- Job: one of two side members of a lift table's base, in which a scissor arm's lower roller runs.
- Datum: front face of the rear plate, top of the floor plate, table centreline.
- Roller: 42 mm diameter, 24 wide, 2.5 mm chamfers, its ends 181.1 and 205.1 from the centreline. It rests with its axle 24.4 up. The axle travels from 31 to 447 ahead.
- Load: up to 1.3 kN per roller, pushing upward at the rear end of travel; half as much again on test.
- A 16 mm hinge pin with a 20 mm head goes in from outside, 782.7 ahead and 24.4 up.
- The front member's front face is 812.7 ahead. Floor plate, sill and wheel fork are welded underneath.
- Room: 155 to 250 from the centreline. The lowered deck comes down to 76 up, and 25 must stay free for fingers.
- 3,000 a year.

The roller pushes up as well as resting, so it needs a surface above and below. I make the rail a channel, open toward the arms.

- **Sheet:** the running surface must lie 24.4 - 21 = 3.4 mm above the floor plate. 3.42 mm S355 gives that directly, and it welds well.
- **Process:** laser cut and folded. A folded channel has parallel flanges, where a rolled one may taper.
- **Height 50:** this leaves 43.2 mm inside, so a 42 mm roller has 1.2 mm of play and touches one flange at a time. The top stays 26 mm below the lowered deck.
- **Depth 35:** the back stands 210 from the centreline, 1.5 mm clear of the roller inside. The flanges reach 6 mm past the roller's inner end, and its chamfer clears the inside bend.
- **Pin hole:** 22 mm in the web lets the 20 mm head through.
- An 8 mm hole through both flanges lies ahead of the roller's travel.

CAD program (CadQuery, mm):

```python
"""Rail, laid on its back.

x = 0 lies 422.65 mm ahead of the rear plate's front face.
y = 0 is at half the rail's height, 25 mm above the top of the floor plate.
z runs inward from the web's outer face, which stands 210 mm from the centreline.
"""

import cadquery as cq

T10 = 3.42
PLATE6 = 6.35

BASE_REAR = -429
BASE_FRONT = 390
RAIL_H = 50
RAIL_W = 35
RAIL_REAR = BASE_REAR + PLATE6
ACCESS_D, RAIL_HOLE_D, RAIL_HOLE_X = 22, 8, 51
HINGE_X = 360


def channel(width, height, t, x0, x1, r=None):
    """A folded U along x, its back on z = 0."""
    r = r or t
    inside = (
        cq.Workplane("XY", origin=(x0, 0, t))
        .box(x1 - x0, width - 2 * t, height - t, centered=(False, True, False))
        .edges("|X and <Z")
        .fillet(r)
    )
    return (
        cq.Workplane("XY", origin=(x0, 0, 0))
        .box(x1 - x0, width, height, centered=(False, True, False))
        .edges("|X and <Z")
        .fillet(r + t)
        .cut(inside)
    )


rail = channel(RAIL_H, RAIL_W, T10, RAIL_REAR, BASE_FRONT)

# lets the hinge pin in
rail = rail.cut(
    cq.Workplane("XY", origin=(HINGE_X, 0, 0))
    .circle(ACCESS_D / 2)
    .extrude(RAIL_W, both=True)
)

rail = rail.cut(
    cq.Workplane("XZ", origin=(RAIL_HOLE_X, 0, 22))
    .circle(RAIL_HOLE_D / 2)
    .extrude(RAIL_H, both=True)
)

result = rail
```
